A ball-screw slide needs a piece that closes the end of its channel and holds the servo in line with the screw. With zero at the middle of the channel's underside, the channel is 130 mm wide with 9 mm walls, 42 high. Its end has M4 threads at (±60, 6) and (±60, 36) and 4 mm dowels at (±60, 21), which project 6 mm. The screw axis is at (0, 33). The motor has a 60 mm square flange, a 50 mm pilot and four M5 clearance holes on a 70 mm circle; it weighs 1.3 kg and peaks at 3.8 Nm. A cover strip, 106 mm wide, lies at height 66 and is held by M3 screws at ±35; its edges, 2 mm thick, hang 5 mm lower. Clean workshop air; 240 a year.

Alignment is the real task, so the plate is milled from 6061-T6, anodised, and located by dowels instead of screws. One dowel enters a reamed hole. The other enters a slot 1 mm longer than the dowel, which points at the hole, so scatter in the dowel distance doesn't matter.

The plate is 12 mm thick. That gives the M5 motor screws 12 mm of thread and leaves metal behind the 6.5 mm deep dowel holes. Peak torque puts only 3.8 / (4 x 0.035) = 27 N on each motor screw.

The 50 mm pilot bore runs right through, with a lead-in on the motor side, and leaves 8 mm of metal above and below. The M4 heads are sunk 5 mm from the same side. The outline follows the channel to 42 mm, then tapers, 0.8 mm clear of the strip's hanging edges, to 92 mm wide at the top, where two M3 threads in the edge take the cover strip.

The part in build123d (millimetres):

```python
"""Motor plate. For a 60 mm servo: pilot 50, four M5 on 70."""

from math import cos, radians, sin
from build123d import *

UP = (0, 0, 1)
DOWN = (0, 0, -1)
RIGHT = (1, 0, 0)
LEFT = (-1, 0, 0)
BACK = (0, 1, 0)
SIDES = (1, -1)
CUT = Mode.SUBTRACT
MODULE_W = 130
WALL_H = 42
SCREW_Z = 33
PLATE_T = 12
PLATE_H = 66
EDGE = MODULE_W / 2
END_SCREWS = [(y, z) for y in (-60, 60) for z in (6, 36)]
END_DOWELS, DOWEL_L = [(-60, 21), (60, 21)], 12
DOWEL_DEEP = DOWEL_L / 2 + 0.5
STRIP_Y, STRIP_SCREW_Y = 53, 35
PITCH = {3: 0.5, 4: 0.7, 5: 0.8, 6: 1, 12: 1.75, 16: 2}
CLEAR = {3: 3.4, 4: 4.5, 5: 5.5, 6: 6.6, 12: 13.5, 16: 18}
CAP_HEAD = {3: (5.5, 2.5), 4: (7, 3), 5: (8.5, 4), 6: (10, 5), 12: (18, 10)}  # head, key
LEAD_IN = 0.5
DOWEL_SLOT = 1


def place(origin, z=UP, x=None):
    """A place whose z, and x if given, point those ways."""
    return Location(Plane(origin, x or (BACK if abs(z[0]) > 0.9 else RIGHT), z))


def ring(pcd, angles=(45, 135, 225, 315), centre=(0, 0)):
    return [(centre[0] + pcd / 2 * cos(radians(a)), centre[1] + pcd / 2 * sin(radians(a))) for a in angles]


def both_sides(half):
    """An outline from its right half."""
    return [*half, *[(-a, *rest) for a, *rest in reversed(half)]]


def outline(plane, corners):
    """A sketch through corners (a, b) or (a, b, radius)."""
    with BuildSketch(plane) as sketch:
        Polygon(*[c[:2] for c in corners], align=None)
        for a, b, radius in [c for c in corners if len(c) == 3 and c[2]]:
            fillet(sketch.vertices().sort_by_distance((a, b, 0))[0], radius)
    return sketch.sketch


def prism(axis, start, end, corners, mode=Mode.ADD):
    """Extrudes an outline along an axis; corners are (y, z), (x, z) or (x, y)."""
    plane, way = {"x": (Plane.YZ.offset(start), RIGHT), "y": (Plane.XZ.offset(-start), BACK), "z": (Plane.XY.offset(start), UP)}[axis]
    extrude(outline(plane, corners), amount=end - start, dir=way, mode=mode)


def boss(points, way, d, length, mode=Mode.ADD):
    with Locations(*[place(p, way) for p in points]):
        Cylinder(d / 2, length, align=(Align.CENTER, Align.CENTER, Align.MIN), mode=mode)


def holes(points, way, d, depth):
    boss(points, way, d, depth, CUT)


def tapped(points, way, d, depth):
    """Blind threads, drilled three pitches deeper."""
    holes(points, way, d, depth)
    holes(points, way, d - PITCH[d], depth + 3 * PITCH[d])


def reamed(points, way, d, depth):
    """Blind H7 dowel holes, drilled a little deeper; each dowel lies shut in between two."""
    holes(points, way, d, depth)
    holes(points, way, d - 0.2, depth + 1)


def hole_and_slot(points, way, d, depth):
    """Goes over a pair of dowels: the hole locates, and the slot, which points at it, clocks the piece whatever their distance."""
    first, second = map(Vector, points)
    reamed([first], way, d, depth)
    with BuildSketch(Plane(second, second - first, way)) as slot:
        SlotCenterToCenter(DOWEL_SLOT, d)
    extrude(slot.sketch, amount=depth, dir=way, mode=CUT)


def counterbored(points, way, d, sunk, depth):
    """Clearance holes for ISO 4762 screws."""
    holes(points, way, CLEAR[d], depth)
    holes(points, way, CAP_HEAD[d][0] + 0.5, sunk)


def seat(point, way, d, depth):
    """A fitting bore with its lead-in."""
    holes([point], way, d, depth)
    with Locations(place(point, way)):
        Cone(d / 2 + LEAD_IN, d / 2, LEAD_IN, align=(Align.CENTER, Align.CENTER, Align.MIN), mode=CUT)


def plate_outline():
    return both_sides([(EDGE, 0), (EDGE, WALL_H), (STRIP_Y - 7, PLATE_H)])


with BuildPart() as part:
    prism("x", 0, PLATE_T, plate_outline())
    seat((PLATE_T, 0, SCREW_Z), LEFT, 50, PLATE_T)
    holes([(0, y, z) for y, z in ring(70, centre=(0, SCREW_Z))], RIGHT, 5, PLATE_T)
    counterbored([(PLATE_T, y, z) for y, z in END_SCREWS], LEFT, 4, 5, PLATE_T)
    hole_and_slot([(0, y, z) for y, z in END_DOWELS], RIGHT, 4, DOWEL_DEEP)
    tapped([(PLATE_T / 2, s * STRIP_SCREW_Y, PLATE_H) for s in SIDES], DOWN, 3, 8)

result = part.part
```
